Tool rotation is driven from behind the robot's elbow, through the bore of another shaft that turns independently. Design the long shaft that carries this drive forward.

Positions are in mm from its rear end:

- ball bearing, 8 mm bore: 0 to 5; it must slide off by hand
- belt pulley, 8 mm bore with a 2 mm keyway: 6 to 14
- needle bearings whose needles roll directly on the shaft, for 8 mm: 23 to 33, 75 to 85, 497 to 507
- rubber lip seal for 8 mm: 507 to 510
- ball bearing, 8 mm bore: 564.5 to 568
- mitre gear, 8 mm bore with a 2 mm keyway: 568.5 to 578.5; nothing may stand out beyond it

Between the bearings the surrounding bore is 11 mm. Peak torque is 0.7 Nm and top speed 4,600 rpm. Grease at the front, dry behind. 300 a year.

Every neighbour has an 8 mm bore, so the shaft can be one plain diameter from end to end. That suits ground, hardened shaft bar: the needles and the seal need a hard, smooth track, and the bar arrives with one. It is sawn to 578.5 mm, flush with the gear's front, and its ends are ground with 0.3 mm chamfers that lead into the bearings and the seal.

The longest free span is 422 mm between needle-bearing centres. Taken as simply supported, it whirls at (π/2) × 5,100 × 0.002 / 0.422² = 90 Hz, or 5,400 rpm. That is above top speed, and the neighbouring bearings stiffen the ends further.

At 0.7 Nm the shaft twists by about 0.7° between its hubs.

Two keyways are milled for 2 × 6 mm keys, centred 10 mm and 572 mm from the rear end. They are 1.2 mm deep, and both face the same way, so one clamping does both.

CAD program (FreeCAD, mm):

```python
"""Inner shaft, along z. Its rear end, from which positions are counted, lies at z = -23."""

import FreeCAD as App
import Part
from FreeCAD import Vector

FOREARM_L = 633  # from z = 0 to the wrist centre
SHAFT_KEY = dict(w=2, l=6, sunk=1.2)
PULLEY_W = 8
MITRE_KEY = 17
BARREL = ((63.6, -18, 2.9), (64, 0, 2.9), (63, 40, 2.75), (62, 80, 2.3), (60.6, 120, 2.03), (59, 163, 2))  # sections of the elbow's housing: half width, place along z, fullness of the upper half (2 is round); only its rear end counts here
BARREL_REAR = BARREL[0][1]
BELT_X = {4: 1, 5: -8, 6: -17}  # rear faces of the pulleys
INNER_SHAFT = dict(d=8)  # drives J6; on its five bearings it first whirls at 10,000 rpm, twice its speed
CROSS_X = {5: -104.5, 6: -67}  # axes of the two cross shafts, from the wrist centre; this shaft's mitre gear drives the one at -67


def spun(*corners):
    """The outline (radius, z) revolved about z."""
    points = [Vector(r, 0, z) for r, z in corners]
    face = Part.Face(Part.makePolygon(points + points[:1]))
    return face.revolve(Vector(0, 0, 0), Vector(0, 0, 1), 360)


def rod(bore, d, low, high, lead):
    """A rod or tube with chamfered ends."""
    r = d / 2
    return spun((bore / 2, low), (r - lead, low), (r, low + lead), (r, high - lead), (r - lead, high), (bore / 2, high))


def make_key(key):
    r = key["w"] / 2
    h = key["l"] / 2 - r
    edges = [
        Part.Arc(Vector(0, r, h), Vector(0, 0, h + r), Vector(0, -r, h)).toShape(),
        Part.LineSegment(Vector(0, -r, h), Vector(0, -r, -h)).toShape(),
        Part.Arc(Vector(0, -r, -h), Vector(0, 0, -h - r), Vector(0, r, -h)).toShape(),
        Part.LineSegment(Vector(0, r, -h), Vector(0, r, h)).toShape(),
    ]
    return Part.Face(Part.Wire(edges)).extrude(Vector(key["w"], 0, 0))


def key_place(key, d, z):
    return Vector(d / 2 - key["sunk"], 0, z)


MITRE_TOE = 10.5
INNER_ENDS = (BARREL_REAR - 5, FOREARM_L + CROSS_X[6] - MITRE_TOE)
INNER_KEYS = (BELT_X[6] + PULLEY_W / 2, FOREARM_L + CROSS_X[6] - MITRE_KEY)


def keyways(heights):
    return [make_key(SHAFT_KEY).translated(key_place(SHAFT_KEY, INNER_SHAFT["d"], z)) for z in heights]


bar = rod(0, INNER_SHAFT["d"], *INNER_ENDS, lead=0.3)
for keyway in keyways(INNER_KEYS):
    bar = bar.cut(keyway)

result = bar
Part.show(result)
```
